- Closes the encoder at the rear of a servo motor against spray, IP55. z = 0 is its front edge, y points to the cable.
- Gasket: 61 mm square outside, its sides bowed to 62 mm, 55.8 mm inside, corners notched beyond x = 19.6 mm; 4.4 mm thick when free, to be pressed to 3.5 mm, no more.
- Rear bracket: four bosses, 6 mm across, tops at z = 12.5, at x = ±24.3, y = ±13, tapped M3.
- Encoder: 43 mm across, with two ears 9 mm wide that reach x = ±27.3 at z = 4 to 6; its plug up to z = 27.1; a wire loop behind it up to z = 35.
- Cable: 7 mm, leaving along y at z = 30.3.
- Cable outlet: a separate piece with a flat foot, 26.2 × 17.2 mm, centred on the cable, with two pockets in it, from x = ±7 to ±10.4 mm and 11.8 mm long; it must be located and sealed.
- Length allowed: 55 mm.
- 20,000 a year.

A deep box with a side opening suits injection moulding, with one slide for the cable's side. I use flame-retardant PBT with 30% glass, since the screws load it all its life. Walls are 2 mm with 0.6° of draft, and the cover is 39 mm long, enough for the wire loop.

The gasket must not depend on the fitter's hand. So four columns run down inside the cover and land on the bracket's bosses at z = 12.5. When they touch, the gasket is at 3.5 mm. The screw holes through them are cored from both ends, which keeps the pins short.

The rear corners step down 2.4 mm, so the screw heads end level with the back. A recess 1 mm deep under each head holds a sealing washer.

For the outlet there is a flat seat with a 7.4 mm cable hole. Two low tongues, about 0.4 mm high, locate it and give the glue an edge to work against.

The model, in FreeCAD:

```python
"""Encoder cover. z = 0 is its front edge; COVER_Z, COVER_END, COVER_BOSS_END and OUTLET_Z count from the motor's mounting face, 95 mm ahead of it."""

import math
import FreeCAD as App
import Part
from FreeCAD import Vector

HALF = 29.9
NOTCH_X, NOTCH_Y, NOTCH_SLOPE, NOTCH_R = 19, 16.8, 26, 4
RIM = 2  # wall of the cover, and width of the sealing face
M3_CLEAR = 3.4
MOULD_DRAFT = 0.6
COVER_SCREW_X = 24.3
COVER_SCREW_Y = 13
COVER_BOSS_D = 6
COVER_BOSS_END = 107.5
COVER_Z, COVER_END, COVER_STEP, COVER_DRAFT = 95, 134, 2.4, 0.6
CROWN_X, CROWN_Y = 18.3, 8.3
SEAL_D, SEAL_T = 7.5, 1  # under the heads of the cover's screws
OUTLET_Z = 125.3
OUTLET_W = 24
OUTLET_L = 15
OUTLET_FLARE = 1.1
OUTLET_WALL = 1.6
OUTLET_SEAT_Y, TONGUE_H = HALF - 0.7, 0.8
CABLE_HOLE = 7.4
GROMMET_D = 11.5
COVER_SCREWS = [(i * COVER_SCREW_X, j * COVER_SCREW_Y) for i, j in ((1, 1), (-1, 1), (-1, -1), (1, -1))]


def on_top(y, z=0):
    """A placement that looks toward the cable's side, at height y and that z from the front edge."""
    return App.Placement(Vector(0, y, z), App.Rotation(Vector(1, 0, 0), -90))


def rounded_wire(corners, z=0):
    """A closed wire at height z, from its (x, y, radius) corners in counter-clockwise order."""
    points = [Vector(x, y, z) for x, y, r in corners]
    bends = []
    for k, (x, y, r) in enumerate(corners):
        point = points[k]
        before = (point - points[k - 1]).normalize()
        after = (points[(k + 1) % len(points)] - point).normalize()
        if r == 0:
            bends.append((point, point, None))
            continue
        cross = before.x * after.y - before.y * after.x
        side = 1 if cross > 0 else -1
        reach = r * abs(cross) / (1 + before.dot(after))
        start, end = point - before * reach, point + after * reach
        centre = start + Vector(-before.y, before.x, 0) * (side * r)
        a = math.atan2(before.y, before.x) - side * math.pi / 2
        b = math.atan2(after.y, after.x) - side * math.pi / 2
        if side < 0:
            a, b = b, a
        arc = Part.ArcOfCircle(Part.Circle(centre, Vector(0, 0, 1), r), a, b)
        bends.append((start, end, arc.toShape()))
    edges = []
    for k, (start, end, arc) in enumerate(bends):
        edges.append(Part.LineSegment(bends[k - 1][1], start).toShape())
        if arc:
            edges.append(arc)
    return Part.Wire(edges)


def rounded_rectangle(x0, y0, x1, y1, r, z=0):
    return rounded_wire([(x0, y0, r), (x1, y0, r), (x1, y1, r), (x0, y1, r)], z)


def notch_floor(x, grow=0):
    """Height of the notch's sloping floor at x."""
    return NOTCH_Y + (HALF - x) * math.tan(math.radians(NOTCH_SLOPE)) + grow / math.cos(math.radians(NOTCH_SLOPE))


def body_section(grow, edge, z):
    """The notched square, grown all round, at height z."""
    h, wall = HALF + grow, NOTCH_X + grow
    side = [(wall, h, edge), (wall, notch_floor(wall, grow), NOTCH_R - grow), (h, notch_floor(h, grow), edge)]
    right = side + [(x, -y, r) for x, y, r in reversed(side)]
    return rounded_wire(list(reversed(right + [(-x, -y, r) for x, y, r in right])), z)


def slope(length, angle):
    return length * math.tan(math.radians(angle))


COVER_L = COVER_END - COVER_Z


def drafted_body(grow, length):
    """The notched square from the front edge toward the rear, with the cover's draft."""
    inset = slope(length, COVER_DRAFT)
    return Part.makeLoft([body_section(grow, 1.2, 0), body_section(grow - inset, 1.2 - inset, length)], True, True)


def corner_steps(x, y, z, draft):
    """The four corners beyond x and y, from z toward the rear."""
    s = slope(COVER_L, draft)
    far_x, far_y = x - s + HALF, y - s + HALF
    step = Part.makeLoft([
        rounded_rectangle(x, y, far_x - s, far_y - s, 1.5, z),
        rounded_rectangle(x - s, y - s, far_x, far_y, 1.5 + s, z + COVER_L),
    ], True, True)
    pair = [step, step.mirror(Vector(0, 0, 0), Vector(0, 1, 0))]
    return pair + [c.mirror(Vector(0, 0, 0), Vector(1, 0, 0)) for c in pair]


def cover_outside():
    body = drafted_body(0, COVER_L)
    body = body.makeFillet(0.6, [e for e in body.Edges if e.BoundBox.ZMin > COVER_L - 0.01])
    return body.cut(corner_steps(CROWN_X, CROWN_Y, COVER_L - COVER_STEP, 2))


def cover_room():
    room = drafted_body(-RIM, COVER_L - RIM)
    room = room.cut(corner_steps(CROWN_X - RIM, CROWN_Y - RIM, COVER_L - COVER_STEP - RIM, 2))
    # the screws' columns stand on the bracket's bosses, and so limit the gasket's squeeze
    return room.cut(corner_steps(COVER_SCREW_X - COVER_BOSS_D / 2, COVER_SCREW_Y - COVER_BOSS_D / 2, COVER_BOSS_END - COVER_Z, COVER_DRAFT))


def outlet_pocket(grow, r, z):
    """Outline of the pocket on the +x side of the outlet."""
    x0 = GROMMET_D / 2 + 1.25 - grow
    x1 = OUTLET_W / 2 - OUTLET_WALL + grow
    y = OUTLET_L / 2 - OUTLET_WALL + grow
    return rounded_wire([(x0, -y, 0), (x1, -y, r), (x1, y, r), (x0, y, 0)], z)


def outlet_seat():
    """The flat seat of the outlet and the cable's hole."""
    half_w = OUTLET_W / 2 + OUTLET_FLARE + 0.1
    front = OUTLET_L / 2 + OUTLET_FLARE + 0.1
    outline = rounded_rectangle(-half_w, front - OUTLET_L - 8, half_w, front, 1.5 + OUTLET_FLARE)
    seat = Part.Face(outline).extrude(Vector(0, 0, 2))
    seat = seat.fuse(Part.makeCylinder(CABLE_HOLE / 2, RIM, Vector(0, 0, -RIM)))
    # two tongues locate the outlet, and give its glue a shear face
    inset = slope(TONGUE_H, 2)
    tongue = Part.makeLoft([outlet_pocket(-0.1, 0.8, 0), outlet_pocket(-0.1 - inset, 0.8 - inset, TONGUE_H)], True, True)
    seat = seat.cut([tongue, tongue.mirror(Vector(0, 0, 0), Vector(1, 0, 0))])
    return seat.transformed(on_top(OUTLET_SEAT_Y, OUTLET_Z - COVER_Z).toMatrix())


def cover_screw_holes():
    """Cored from both ends."""
    foot, seat, r, recess = COVER_BOSS_END - COVER_Z, COVER_L - COVER_STEP, M3_CLEAR / 2, SEAL_D / 2 + 0.15
    mouth = r + slope((seat - foot) / 2, MOULD_DRAFT)
    middle = (foot + seat) / 2
    hole = Part.makeCone(mouth, r, middle - foot, Vector(0, 0, foot)).fuse([
        Part.makeCone(r, mouth, seat - SEAL_T - middle, Vector(0, 0, middle)),
        Part.makeCylinder(recess, SEAL_T, Vector(0, 0, seat - SEAL_T)),
    ])
    return [hole.translated(Vector(x, y, 0)) for x, y in COVER_SCREWS]


cover = cover_outside()
cover = cover.cut(cover_room())
cover = cover.cut(outlet_seat())
cover = cover.cut(cover_screw_holes())

result = cover
Part.show(result)
```
